Datum: row middle (x), mid-depth (y, front negative), fork tips (z). Sizes in mm.
- Job: lower body of a 690 V busbar feeding five breakers; insulates and carries three copper combs.
- Combs enter from above. Forks 7.9 wide, at x = −13.5, 0, 13.5 in groups 45 apart. Necks 5 × 1.5 lean back 15° from y −6.25, z 7.6; the rear comb's then run level, underside z 15.15.
- Spines: 1.5 thick, y −4.15, 0, 4.15, lower edges z 24.5.
- Welded lid: seats at z 32.8; weld band 219.8 × 12.8, 2 high; skirt 218.4 × 11.8 to z 23.8; blades at y ±1.3 to z 19.3, and to 18.3 within 4.5 of each middle pole.
- Breakers: tops z 13.5, terminal mouths 10 wide, row 225 long. Another busbar lies against y −7.
- Pulled upwards with 250 N, lifting the combs.
- 10 over surfaces between phases; gaps under 1.5 don't count. Finger-safe.
- 50,000 a year.

The necks are 8.5 mm apart, so a flat underside would miss the 10 mm surface path. Each neck gets a pocket 4 mm high, and notches 2.2 mm wide between the pockets of a group stretch the path to about 16 mm.

A moulded tub in flame-retardant PA6-GF30 gives all this in one piece. Walls are about 1 mm, drafted 0.5 degrees. Each exit spans its pocket's inner width, at least 8.9 mm, so the forks pass. It is 2.2 mm deep and leaves the leaning neck 0.1 mm at the back. The mould core shuts on the cavity there, so no slides are needed.

Aprons reach 2.3 mm below the pockets, into the terminal mouths, and hide the necks above the breakers from the front.

Twelve posts, 3 × 1.2 mm, rise to the spines' lower edges between the groups. The 250 N pull puts about 21 N on each, under 7 MPa at the tip. The mouth is 12 mm across, so the lid's band bites 0.4 mm a side.

The model, in CadQuery:

```python
"""Housing. A tub with a pocket for each neck and an apron in front of each fork."""

import cadquery as cq
from math import cos, radians, tan

BREAKERS = 5
BREAKER_PITCH = 45
PHASES = (-1, 0, 1)  # poles from left to right; their spines from rear to front
LENGTH, DEPTH, HEIGHT = 221, 14, 34  # for a row of breakers 225 wide
APRON_Z, POCKET_Z, BODY_Z, RIM_Z = 11.7, 14, 18, 32.8
CORNER_R, POCKET_R, APRON_R = 1, 0.5, 0.3
GROUP_W, NOTCH_W, NOTCH_PITCH, POCKET_STEP = 38.4, 2.2, 14.2, 0.6
APRON_W, APRON_PITCH, APRON_TAPER = 8, 13.8, 4
WALL, INSIDE_R, ROOT_R, DRAFT = 1, 0.5, 0.3, 0.5
POST_L, POST_W = 3, 1.2
EXIT_PLAY, LEAD_IN = 0.1, 0.7
ROOF, TOP_PLAY, LEAD = 1.2, 0.1, 0.3
SKIRT = 0.95
SIDE_GAP = 0.1
CHANNEL_W = 1.6
COPPER = 1.5
JOG_Z, JOG_ANGLE = 7.6, 15  # the forks step forward under the aprons
SPINE_H = 8.2
SLOPE, JOG_SLOPE = tan(radians(DRAFT)), tan(radians(JOG_ANGLE))
MOUTH_L, MOUTH_D = LENGTH - 2 * WALL, DEPTH - 2 * WALL
EXIT_Y = -DEPTH / 2 + (RIM_Z - POCKET_Z) * SLOPE + WALL
FORK_Y = (COPPER - DEPTH) / 2  # flush with the front, so that a second link, turned round, shares a breaker
ROOF_Z = HEIGHT - ROOF
SPINE_TOP = ROOF_Z - TOP_PLAY
SPINE_PITCH = MOUTH_D / 2 - SIDE_GAP - SKIRT - CHANNEL_W / 2
BREAKER_XS = [BREAKER_PITCH * (i - (BREAKERS - 1) / 2) for i in range(BREAKERS)]


def half_depth(z):
    """From the middle to the housing's drafted front or back, at height z."""
    return DEPTH / 2 - (RIM_Z - z) * SLOPE


def back_line(inset):
    """The back from the pockets, which end a step short of it, up to the rim: outside, or inset by the wall."""
    corners = ((POCKET_STEP, POCKET_Z + inset), (POCKET_STEP, BODY_Z + inset), (0, BODY_Z + inset), (0, RIM_Z))
    return [(half_depth(z) - inset - step, z) for step, z in corners]


def front_prism(inset):
    """The body and its 15 pockets from the front: outside, or inset by the wall."""
    body_z = BODY_Z + inset
    run = (body_z - POCKET_Z) * SLOPE
    group_x, notch_x = GROUP_W / 2 - inset, NOTCH_PITCH / 2
    notch_half = NOTCH_W / 2 + inset
    # Right half of a group of three pockets, from its outer wall to the middle pocket
    half_group = [
        (group_x, body_z),
        (group_x - run, POCKET_Z),
        (notch_x + notch_half, POCKET_Z),
        (notch_x + notch_half - run, body_z),
        (notch_x - notch_half + run, body_z),
        (notch_x - notch_half, POCKET_Z),
    ]
    group = half_group + [(-x, z) for x, z in reversed(half_group)]
    rim_x = LENGTH / 2 - inset
    body_x = rim_x - (RIM_Z - body_z) * SLOPE
    points = [(-rim_x, RIM_Z), (rim_x, RIM_Z), (body_x, body_z)]
    for centre in reversed(BREAKER_XS):
        points += [(centre + x, z) for x, z in group]
    points.append((-body_x, body_z))
    return cq.Workplane("XZ").polyline(points).close().extrude(DEPTH, both=True)


def end_prism(floor_line, inset, radius):
    """The drafted section from the end, rounded where the pockets' floor meets their back."""
    back = back_line(inset)
    return (
        cq.Workplane("YZ")
        .polyline([*floor_line, *back, (inset - DEPTH / 2, RIM_Z)])
        .close()
        .extrude(LENGTH, both=True)
        .edges(cq.selectors.NearestToPointSelector((0, *back[0])))
        .fillet(radius)
    )


def round_ends(tub, radius):
    """Round the front, back and lower edges of both ends of a tub."""
    return tub.faces("<X or >X").edges("not >Z").fillet(radius)


def housing_room():
    """The hollow of the housing, with a fork's exit at the front of each pocket's floor."""
    floor = POCKET_Z + WALL
    exit_back = FORK_Y + (POCKET_Z - JOG_Z) * JOG_SLOPE + COPPER / 2 / cos(radians(JOG_ANGLE)) + EXIT_PLAY
    land = exit_back + (WALL - LEAD_IN) * JOG_SLOPE
    # Drafted walls and floor; the slanting neck lies between the exit's back and the apron's tip
    floor_line = [(EXIT_Y, POCKET_Z), (exit_back, POCKET_Z), (land, floor - LEAD_IN), (land + LEAD_IN, floor)]
    room = front_prism(WALL).intersect(end_prism(floor_line, WALL, ROOT_R))
    room = round_ends(room, INSIDE_R)
    # Lead-in round the mouth
    mouth = cq.Sketch().rect(MOUTH_L + 2 * LEAD, MOUTH_D + 2 * LEAD).vertices().fillet(INSIDE_R + LEAD).reset()
    lead_in = (
        cq.Workplane(cq.Plane(origin=(0, 0, RIM_Z), xDir=(1, 0, 0), normal=(0, 0, -1)))
        .placeSketch(mouth)
        .extrude(2 * LEAD, taper=45)
    )
    return room.union(lead_in)


apron_h = POCKET_Z - APRON_Z
apron_run = apron_h * tan(radians(APRON_TAPER))

# Body, pockets and aprons
body = front_prism(0).edges("|Y and <Z").fillet(POCKET_R)
apron = (
    cq.Workplane("XZ")
    .polyline([
        (-APRON_W / 2, POCKET_Z),
        (APRON_W / 2, POCKET_Z),
        (APRON_W / 2 - apron_run, APRON_Z),
        (-APRON_W / 2 + apron_run, APRON_Z),
    ])
    .close()
    .extrude(DEPTH, both=True)
    .edges("|Y and <Z")
    .fillet(APRON_R)
)
for breaker_x in BREAKER_XS:
    for phase in PHASES:
        body = body.union(apron.translate((breaker_x + phase * APRON_PITCH, 0, 0)))

# Drafted front and back; the aprons are the front wall running on
apron_line = [(-half_depth(APRON_Z), APRON_Z), (EXIT_Y - apron_run, APRON_Z), (EXIT_Y, POCKET_Z)]
body = body.intersect(end_prism(apron_line, 0, CORNER_R))

# Rounded ends
body = round_ends(body, CORNER_R).cut(housing_room())

# Posts between the groups carry the spines
posts = (
    cq.Workplane("XY", origin=(0, 0, BODY_Z + WALL))
    .rarray(BREAKER_PITCH, SPINE_PITCH, BREAKERS - 1, len(PHASES))
    .rect(POST_L, POST_W)
    .extrude(SPINE_TOP - SPINE_H - BODY_Z - WALL, taper=DRAFT)
)

result = body.union(posts)
```
